The back shell of a display figure hangs on two blocks bonded inside it. Design the piece that ties those blocks to the steel frame.

The frame offers a level 31.75 mm square tube that runs from front to back, open at its rear end until the next plate is welded on. Taking the tube's centreline as datum, the blocks sit at its height, 104 mm to the left and right. Their flat front faces lie in one plane square to the tube. Each takes an M5 screw from the front, and the shell must be adjustable by a little under 1 mm when it is fitted.

A visitor's hand can load one block with 100 N forward or backward. We make two figures a year.

A flat plate across the tube reaches both blocks in one piece. I cut it by laser from 4.76 mm mild steel, 234 x 48 mm, with a square window. It is threaded over the tube's open end and welded there.

With 100 N on one block, 88 mm from the tube's side, the plate sees 8.8 Nm on 181 mm³. That is 49 MPa, and it gives by about 0.3 mm.

The window is 32.15 mm square and its centre is 0.2 mm low. The plate therefore hangs with the window's upper edge on the tube, and the screw holes come level with the centreline before welding. About 8 mm of steel remains above and below the window. The two holes are 6.6 mm for the M5 screws, which gives 0.8 mm of setting each way.

CAD program (CadQuery, mm):

```python
"""Rear carrier. Threaded over the frame's square tube; carries the back shell.

Drawn flat, with the tube's centreline as the z axis: y is up, and z runs to the back.
"""

import cadquery as cq

PLATE_5 = 4.76
SET_HOLE = 6.6  # for an M5 screw on its washer: a shell can be set 0.8 each way
BAR = 31.75
REAR_CARRIER_H = 48
LUG = 26
BACK_LUG_Y = 104

bar_hole = (
    cq.Workplane("XY")
    .center(0, -0.2)
    .rect(BAR + 0.4, BAR + 0.4)
    .extrude(PLATE_5)
    .edges("|Z")
    .fillet(2.5)
)

result = (
    cq.Workplane("XY")
    .rect(2 * BACK_LUG_Y + LUG, REAR_CARRIER_H)
    .pushPoints([(-BACK_LUG_Y, 0), (BACK_LUG_Y, 0)])
    .circle(SET_HOLE / 2)
    .extrude(PLATE_5)
    .edges("|Z and (<X or >X)")
    .fillet(10)
    .cut(bar_hole)
)
```
